- Closes the front of a robot's shoulder tower to hands, lets the arm's link through, and catches the link if its rubber buffer fails.
- Datum: the turret axis and the turntable face it stands on.
- Tower side plate: its front edge lies 60 mm ahead of the axis, with M6 threads 39.5 mm to the left as seen from the front, at heights 33 and 158 mm. The tower is 104 mm wide and 176 mm high.
- Link: 32 mm thick, centred. It pivots 93 mm up, and its lower face is 24 mm under its centre line. It works from level to past upright, and its buffer meets it 8° below level. Near level its cables pass through the guard above it, on the right as seen from the front, up to 21 mm from the middle.
- It should be caught before 20° below level, with up to 190 N m behind it.
- A turret stop begins 74 mm ahead of the axis.
- Make one per year.

This is a flat plate with one open slot, milled from 6061-T6. At 12 mm thick it ends 72 mm ahead of the axis, 2 mm short of the turret stop.

The slot is 44 mm wide, which gives the link 6 mm on each side, and is open at the top so that the link can rise past upright. On the right the cables come within about 1 mm of the slot's side, where a sharp edge could cut them, so the plate's whole outline is chamfered by 1 mm on both faces. The slot's floor is 45 mm up. At 8° below level the link still clears it by about 14 mm; they would meet near 18°.

The plate alone doesn't keep hands out. With the link raised, a hand fits into the 44 mm slot, and the link then comes down to 24 mm above the floor at level and 14 mm at the buffer, which can crush fingers. The link needs the slot, so no form of this plate can keep hands out. The lead engineer is asked for a fence beyond the arm's whole reach, with a gate that cuts the drives, and the arm must not run before it stands.

At 18° below level the contact is about 82 mm along the link, so the force is 190/0.082 = 2.3 kN. The solid web below the slot passes most of it down to the turntable, so the two screws carry little.

The slot's 6.5 mm corners suit a 12 mm cutter. The M6 heads sink into 6.5 mm counterbores. The prongs, 30 mm wide, have their corners rounded by 2 mm, so that the chamfer can run round them.

The model, in FreeCAD:

```python
"""Front guard, drawn flat and seen from the front.

x = 0 is in line with the turret axis, y runs up from the turntable, and z runs forward from the side plate's edge, 60 mm ahead of the axis.
"""

import FreeCAD as App
import Part
from FreeCAD import Vector

CLEAR = {2.5: 2.9, 3: 3.4, 4: 4.5, 5: 5.5, 6: 6.6, 8: 9, 10: 11, 16: 18}
SEATS = {2.5: 5, 3: 6, 4: 8, 5: 9.5, 6: 11, 8: 14}
CUTTER_R = 6.5  # inside corners that a 12 mm cutter leaves
TOWER_W = 104
TOWER_H = 176
GUARD_T = 12
CHEEK_T = 25
SLOT_W = 44
FRONT_SLOT_Z, GUARD_SCREW_ZS, SINK_6, PRONG_R = 45, (33, 158), 6.5, 2
GUARD_EDGE = 1  # chamfer for the cables that pass through the slot; less than PRONG_R


def above(points, z):
    """Places on a face that looks up."""
    return [Vector(x, y, z) for x, y in points]


def holes(shape, places, d, depth):
    for place in places:
        shape = shape.cut(Part.makeCylinder(d / 2, depth, place - Vector(0, 0, depth)))
    return shape


def screw_holes(shape, places, m, depth, sink=0):
    """Clearance holes, counterbored by sink."""
    shape = holes(shape, places, CLEAR[m], depth)
    if sink:
        shape = holes(shape, places, SEATS[m], sink)
    return shape


def upright_edges(shape, y):
    """Edges along z at the height y of the outline."""
    return [
        e for e in shape.Edges
        if abs(e.CenterOfMass.z - GUARD_T / 2) < 1e-4 and abs(e.CenterOfMass.y - y) < 1e-4
    ]


CHEEK_X = -(TOWER_W - CHEEK_T) / 2
GUARD_SCREWS = [(CHEEK_X, z) for z in GUARD_SCREW_ZS]
outer_face = above(GUARD_SCREWS, GUARD_T)
slot_z = FRONT_SLOT_Z

part = Part.makeBox(TOWER_W, TOWER_H, GUARD_T, Vector(-TOWER_W / 2, 0, 0))
part = part.cut(Part.makeBox(SLOT_W, TOWER_H, GUARD_T, Vector(-SLOT_W / 2, slot_z, 0)))
part = part.makeFillet(CUTTER_R, upright_edges(part, slot_z))
part = part.makeFillet(PRONG_R, upright_edges(part, TOWER_H))

flat_edges = [e for e in part.Edges if abs(e.Vertexes[0].Z - e.Vertexes[-1].Z) < 1e-4]
part = part.makeChamfer(GUARD_EDGE, flat_edges)
part = screw_holes(part, outer_face, 6, GUARD_T, SINK_6)

result = part
Part.show(result)
```
